This plate joins a delivery robot's body to its base. x runs right, y rearward from the robot's middle; heights are from its underside.
- Below: M8 posts at (±83, −30), (±70, 160); collar, M3 at (±110, −170), (±178, 20), (±120, 170).
- Above: M5 uprights at (−147, −35), (±35, 150); door pivot at (0, −35), spigot 9; M4 door stops at (116, 11), (−46, −151).
- Door-motor carrier: origin (−96.3, 61.3), turned 45°. In its axes, 6 mm pins at (−24, −27), (40, −27); M4 at (−24, 62), (40, 62). The motor hangs through, 46 by 48 plus a tail, and leaves 22 outward, then up.
- Shell screws along y, height 13: 4.2 mm, tapping into the shell, at (±170, −144); M4, held by the plate, at (±70, 220).
- Cables: 64 by 24 at (0, 176).
- Catch the door's arm, height 33, at (±82, −180) after 2 mm.
- In front, 50° to each side, stay within 182 of the pivot: drips.
- Side push: 100 N, 680 up.

Nearly everything here is a hole at a fixed place or a lug at a fixed height, so I laser-cut the plate from 3 mm sheet, bend it and zinc it.

The push decides the steel. 100 N at 680 mm is 68 N m, or about 460 N at the left upright, 147 mm from the pivot. That upright overhangs its nearest post by 64 mm. With some 120 mm of width working, less the post's hole, the plate sees about 180 MPa. S355 has nearly twice that.

Four lugs, 19 mm high, take the shells' screws. Two more rise to 31 mm and stop the door's arm after 2 mm of sag. The front edge is an arc of 182 mm about the pivot, so drips fall past it.

The two rear shell lugs are cut 3.3 mm and tapped M4, which gives the screws four turns of thread in the 3 mm steel. Press-in M4 nuts would want sheet of at most about 150 HB and 6.9 mm from hole centre to edge. S355 can reach about 190 HB, and the lug leaves 6 mm.

The motor's window is longer than the motor, which leaves room for the 22 mm slide. The pin holes are cut in the same pass as the pivot hole, so they set the gear mesh.

CAD program (CadQuery, mm):

```python
"""Floor plate."""

import math
import cadquery as cq

BASE_Y = 35  # the half circles of the base lie this far from the wheel axis
SHEET_T = 3
NECK_POSTS = [(-83, -30), (83, -30), (-70, 160), (70, 160)]
TRUNK_Y, TRUNK_SIZE = 176, (64, 24)  # the cable way through deck, cover and floor
FLOOR_Z = 222
FLOOR_R = 198
FLOOR_FRONT_R = 182  # the floor plate ends short of the doors, so that what runs down them drops into the collar
SIDE_X = 147
REAR_X = 35
REAR_Y = 150
TAB_H = 19
FRONT_FIX = [(170, -144, 235), (130, -154, 864)]  # x, face of the tab, z
REAR_FIX = [(70, 220, 235), (75, 168, 864)]
SHELL_FLOAT = (0, 1.25)  # the lower screws place the shells; the upper ones may lie this far too high or too low
COLLAR_SCREWS = [(-110, -170), (110, -170), (-178, 20), (178, 20), (-120, 170), (120, 170)]
DOOR_Y = -35
REST_AT, REST_GAP = (82, -180), 2  # two lugs catch the door's arm when someone leans on the door
PILOT_D = 9
HUB_FLANGE_Z = (19, 30)
MODULE = 1
RACK_TEETH = 255
PINION_TEETH = 17
RACK_SPAN = (70, 185)
PINION_Y = MODULE * (RACK_TEETH + PINION_TEETH) / 2 + 0.2  # 0.2 wide, so that the mesh needs no setting
DRIVE_TURNS = (45, 0)  # motor, rack and stops of the lower drive are turned to the left, clear of the rear uprights
MOTOR_PLATE = (-32, 48, -27, 70)
MOTOR_WAY = [(-17, 33, -26, 48), (20, 77, -12, 40)]
MOTOR_PIN = (6, 10)
MOTOR_PINS, MOTOR_PLATE_SCREWS = ([(x, y) for x in (-24, 40)] for y in (MOTOR_PLATE[2], MOTOR_PLATE[3] - 8))
DOOR_STOP, DOOR_STOP_STUD, DOOR_STOP_R, DOOR_STOP_GAP = (12, 16), (4, 4), 125, 1
DOOR_STOP_ANGLE = RACK_SPAN[0] - math.degrees(math.asin((DOOR_STOP[0] / 2 + DOOR_STOP_GAP) / DOOR_STOP_R))
SIDES = (1, -1)


def polar(r, angle, y=0):
    """A place r from (0, y), at an angle from the front toward the right."""
    return r * math.sin(math.radians(angle)), y - r * math.cos(math.radians(angle))


def circles(d, places):
    return cq.Workplane("XY").pushPoints(places).circle(d / 2).extrude(SHEET_T)


def window(x0, x1, y0, y1, r=0):
    block = (
        cq.Workplane("XY")
        .center((x0 + x1) / 2, (y0 + y1) / 2)
        .rect(abs(x1 - x0), abs(y1 - y0))
        .extrude(SHEET_T)
    )
    return block.edges("|Z").fillet(r) if r else block


def tab(x, y, face_y, width, height, t=SHEET_T):
    """A lug that leaves the edge at y and stands up with its outer face at face_y."""
    way = math.copysign(1, face_y - y)
    return (
        cq.Workplane("YZ", origin=(x - width / 2, 0, 0))
        .moveTo(y, 0)
        .lineTo(face_y - way * 2 * t, 0)
        .tangentArcPoint((way * 2 * t, 2 * t))
        .lineTo(face_y, height)
        .lineTo(face_y - way * t, height)
        .lineTo(face_y - way * t, 2 * t)
        .tangentArcPoint((-way * t, -t))
        .lineTo(y, t)
        .close()
        .extrude(width)
    )


def cross_holes(d, places, y):
    """Holes along Y at (x, z) through a lug whose face lies at y."""
    return cq.Workplane("XZ", origin=(0, y + 4, 0)).pushPoints(places).circle(d / 2).extrude(8)


REAR_UPRIGHTS = [(s * REAR_X, REAR_Y) for s in SIDES]
DOOR_STOPS = [polar(DOOR_STOP_R, DRIVE_TURNS[0] + s * DOOR_STOP_ANGLE, DOOR_Y) for s in SIDES]

(front_x, front_y, front_z), (rear_x, rear_y, rear_z), (rest_x, rest_y) = FRONT_FIX[0], REAR_FIX[0], REST_AT

# outline
plate = (
    cq.Workplane("XY")
    .slot2D(2 * BASE_Y + 2 * FLOOR_R, 2 * FLOOR_R, 90)
    .extrude(SHEET_T)
    .cut(window(-220, 220, front_y + 12, -260))
    .union(circles(2 * FLOOR_FRONT_R, [(0, DOOR_Y)]))
)
for s in SIDES:
    plate = (
        plate.union(window(s * 150, s * (front_x + 11), front_y + 12, front_y + 50))
        .cut(window(s * (rear_x - 12), s * 130, rear_y - 12, 260))
        .cut(window(s * (rest_x - 12), s * (rest_x + 12), rest_y + 12, -260))
    )

# door drive
plate = (
    plate.cut(circles(PILOT_D + 0.2, [(0, DOOR_Y)]))
    .cut(circles(DOOR_STOP_STUD[0], DOOR_STOPS))  # M4
    .cut(circles(5.5, [(-SIDE_X, DOOR_Y), *REAR_UPRIGHTS]))
)
motor_cuts = [
    *(window(*part, 3) for part in MOTOR_WAY),
    circles(MOTOR_PIN[0], MOTOR_PINS),
    circles(4, MOTOR_PLATE_SCREWS),  # M4
]
for tool in motor_cuts:
    plate = plate.cut(
        tool.translate((0, PINION_Y, 0))
        .rotate((0, 0, 0), (0, 0, 1), DRIVE_TURNS[0])
        .translate((0, DOOR_Y, 0))
    )

# posts, collar and cable way
plate = (
    plate.cut(circles(9, NECK_POSTS))
    .cut(circles(3, COLLAR_SCREWS))  # M3
    .cut(cq.Workplane("XY").center(0, TRUNK_Y).slot2D(*TRUNK_SIZE).extrude(SHEET_T))
    .cut(window(-30, 30, -190, -110, 20))
)

# lugs for the shells and the door's arm
for s in SIDES:
    plate = (
        plate.union(tab(s * front_x, front_y + 12, front_y, 16, TAB_H))
        .union(tab(s * rear_x, rear_y - 12, rear_y, 16, TAB_H))
        .union(tab(s * rest_x, rest_y + 12, rest_y, 16, SHEET_T + HUB_FLANGE_Z[1] - REST_GAP))
    )
plate = (
    plate.cut(cross_holes(4.5 + 2 * SHELL_FLOAT[0], [(s * front_x, front_z - FLOOR_Z) for s in SIDES], front_y))
    .cut(cross_holes(4, [(s * rear_x, rear_z - FLOOR_Z) for s in SIDES], rear_y))  # M4 tapped in the floor plate's steel
)

result = plate
```
